Cables rise through the middle of a robot's turning base. This part stands still, leads them up and gives the turret's grease seal a track to run on. Heights are from the underside of the base's deck, upward.

- Deck: bore 60 H7 from 2 to 20 mm; below it a recess 66.5 mm across and 2 mm deep for a 2.5 mm O-ring; four M4 threads on a 76 mm circle, open downward.
- Turning parts with a 65 mm bore surround the part from 43 to 147 mm; below them, from 22 mm, is a fixed one with a 66 mm bore.
- Lip seal 60 x 80 x 8, from 149 to 157 mm, slipped over the part's upper end at assembly. It turns ±168° at up to 30 rpm, in grease.
- The cable bundle needs 48 mm clear, and twists against the inside.
- Free height above the deck's underside: 210 mm.
- 300 a year.

The seal decides the material. Its lip rubs on one narrow band for the robot's whole life, so the tube is C45, turned from hollow bar, induction hardened under the lip and ground.

The stem is 60 mm across, to fit both the deck's bore and the seal, and clears the turning parts by 2.5 mm all round. A 50 mm bore leaves a 5 mm wall and passes the bundle. Both mouths of the bore are chamfered by 1 mm for the cables' sake.

The stem ends at 166 mm, 9 mm above the seal. Its last 6 mm taper at 20°, so that the lip is opened gently and not cut when the turret is lowered or the tube pushed up.

At the foot is a flange 88 mm across and 5 mm thick. It closes the O-ring's recess and takes the four M4 screws from below, so the tube can be fitted after the turret.

The model, in build123d:

```python
"""Cable tube. z = 0 is the base's sole; the deck's underside, from which the brief counts heights, is at z = 66."""

import math
from functools import cache
from typing import NamedTuple
from build123d import *

LEAD = 0.5  # lead-in chamfers
RING_RAMP = 30
PITCH = {3: 0.5, 4: 0.7, 5: 0.8, 6: 1, 8: 1.25, 10: 1.5, 12: 1.75, 16: 2, 20: 2.5}
CLEAR = {3: 3.4, 4: 4.5, 5: 5.5, 6: 6.6, 8: 9, 10: 11, 12: 13.5, 16: 18}


class Holes(NamedTuple):
    """Like holes in one face, whose z points out of the metal. kind: drill, ream, blind ream, tap (blind) or tap through. sink: a counterbore's diameter and depth."""
    face: Plane
    at: list
    d: float
    depth: float
    kind: str = "drill"
    sink: tuple = (0, 0)


class Bore(NamedTuple):
    """A round pocket; with no depth, a faced round. cored: the hole that is there before. over: the metal above the face. A fit is H7, with a lead-in, or with a ramp so long for an O-ring."""
    face: Plane
    d: float
    depth: float
    cored: float = 0
    fit: bool = False
    over: float = 0
    ramp: float = 0


class Pocket(NamedTuple):
    """A pocket inside an outline of circles; with no depth, a faced area."""
    face: Plane
    circles: list
    depth: float
    over: float = 0


def facing(way, at, u=0, v=0):
    """The plane that looks along "+X" to "-Z" at that coordinate; u and v are its origin's other two coordinates."""
    sign = 1 if way[0] == "+" else -1
    origin, x_dir, z_dir = {"X": ((at, u, v), (0, 1, 0), (sign, 0, 0)), "Y": ((u, at, v), (1, 0, 0), (0, sign, 0)), "Z": ((u, v, at), (1, 0, 0), (0, 0, sign))}[way[1]]
    return Plane(origin, x_dir, z_dir)


def polar(r, angle):
    return r * math.cos(math.radians(angle)), r * math.sin(math.radians(angle))


def ring(pcd, count, start=0):
    return [polar(pcd / 2, start + 360 * k / count) for k in range(count)]


DECK_UNDER = 66
TUBE_D, TUBE_BORE, TUBE_FLANGE, TUBE_FLANGE_T, TUBE_PCD, TUBE_TOP = 60, 50, 88, 5, 76, 232  # cable tube
BASE_TUBE_HOLES = Holes(facing("-Z", DECK_UNDER), ring(TUBE_PCD, 4, 45), 4, 9, "tap")
CABLE_TUBE = ([(TUBE_FLANGE, DECK_UNDER), (TUBE_D - 0.02, TUBE_TOP)], [(TUBE_BORE, TUBE_TOP)], DECK_UNDER - TUBE_FLANGE_T)
CABLE_TUBE_BOLTS = Holes(facing("-Z", DECK_UNDER - TUBE_FLANGE_T), BASE_TUBE_HOLES.at, CLEAR[4], TUBE_FLANGE_T)
TUBE_RAMP = (6, 20)  # length and angle of the cone that opens the seal's lip, to DIN 3760


def outline(circles):
    """The face that a belt drawn anticlockwise round these circles (x, y, r) encloses; a negative r is a hollow, 0 a corner."""
    pairs = list(zip(circles, circles[1:] + circles[:1]))
    normals = [math.atan2(b[1] - a[1], b[0] - a[0]) - math.acos((a[2] - b[2]) / math.dist(a[:2], b[:2])) for a, b in pairs]
    spot = lambda c, turn: (c[0] + c[2] * math.cos(turn), c[1] + c[2] * math.sin(turn), 0)
    edges = []
    for k, (a, b) in enumerate(pairs):
        first, last = normals[k - 1], normals[k]
        sweep = (last - first) % math.tau if a[2] > 0 else -((first - last) % math.tau)
        if a[2]:
            edges.append(Edge.make_three_point_arc(spot(a, first), spot(a, first + sweep / 2), spot(a, last)))
        edges.append(Edge.make_line(spot(a, last), spot(b, last)))
    return Face(Wire(edges))


def turned(points, round_by=0, at=Plane.XY):
    """The solid that a half section of (r, z) points sweeps about the plane's z; round_by rounds its corners off the axis."""
    with BuildPart() as part:
        with BuildSketch(Plane(at.origin, at.x_dir, -at.y_dir)) as half:
            Polygon(*points, align=None)
            if round_by:
                fillet([v for v in half.vertices() if v.X > 0.01], round_by)
        revolve(axis=Axis(at.origin, at.z_dir))
    return part.part


def stepped(steps, start=0, lead=LEAD):
    """One side of a half section from (diameter, end) steps. A negative lead chamfers a bore's edges, a positive one a shaft's."""
    points, z = [], start
    for k, (d, end) in enumerate(steps):
        proud = [not 0 <= n < len(steps) or (d - steps[n][0]) * math.copysign(1, lead) > 2.1 * abs(lead) for n in (k - 1, k + 1)]
        points += [(d / 2 - lead, z), (d / 2, z + abs(lead))] if proud[0] and lead else [(d / 2, z)]
        points += [(d / 2, end - abs(lead)), (d / 2 - lead, end)] if proud[1] and lead else [(d / 2, end)]
        z = end
    return points


def cutters(cut):
    """The room that one machined feature takes."""
    rod = lambda d, top, bottom, at=(0, 0): Solid.make_cylinder(d / 2, top - bottom, Plane((*at, bottom)))
    if isinstance(cut, Pocket):
        rooms = [Solid.extrude(outline(cut.circles).translate((0, 0, -cut.depth)), (0, 0, cut.depth + cut.over))]
    elif isinstance(cut, Bore):
        rooms = [rod(cut.d, cut.over, -cut.depth)]
        if cut.fit:
            long, wide = (cut.ramp, cut.ramp * math.tan(math.radians(RING_RAMP))) if cut.ramp else (LEAD, LEAD)
            rooms.append(Solid.make_cone(cut.d / 2, cut.d / 2 + wide, long, Plane((0, 0, -long))))
    else:
        rooms = [rod(cut.d, 0, -cut.depth, p) for p in cut.at]
        if cut.kind == "blind ream":
            rooms += [rod(ream_drill(cut.d), -cut.depth, -cut.depth - 1, p) for p in cut.at]
        if cut.kind == "tap":
            rooms += [rod(tap_drill(cut.d), -cut.depth, -cut.depth - 3 * PITCH[cut.d], p) for p in cut.at]
        if cut.sink[0]:
            rooms += [rod(cut.sink[0], 0, -cut.sink[1], p) for p in cut.at]
    return [room.moved(cut.face.location) for room in rooms]


def tap_drill(d):
    return round(d - PITCH[d] + 0.01, 1)


def ream_drill(d):
    return round(d - 0.2, 1) if d < 13 else round(d) - 0.5


def machine(*cuts):
    """Takes faces, bores, pockets and holes out of the part that is being built."""
    for cut in cuts:
        add(cutters(cut), mode=Mode.SUBTRACT, clean=False)


def tube_outside(stock=0):
    """The outer side of the cable tube's half section, with this stock on the stem's diameter."""
    (flange, (stem, top)), (ramp, angle) = CABLE_TUBE[0], TUBE_RAMP
    return stepped([flange, (stem + stock, top)], CABLE_TUBE[2], 1)[:-2] + [((stem + stock) / 2, top - ramp), ((stem + stock) / 2 - ramp * math.tan(math.radians(angle)), top)]


@cache
def make_cable_tube():
    with BuildPart() as part:
        add(turned(tube_outside() + stepped(*CABLE_TUBE[1:], -1)[::-1]))
        machine(CABLE_TUBE_BOLTS)
    return part.part


result = make_cable_tube()
```
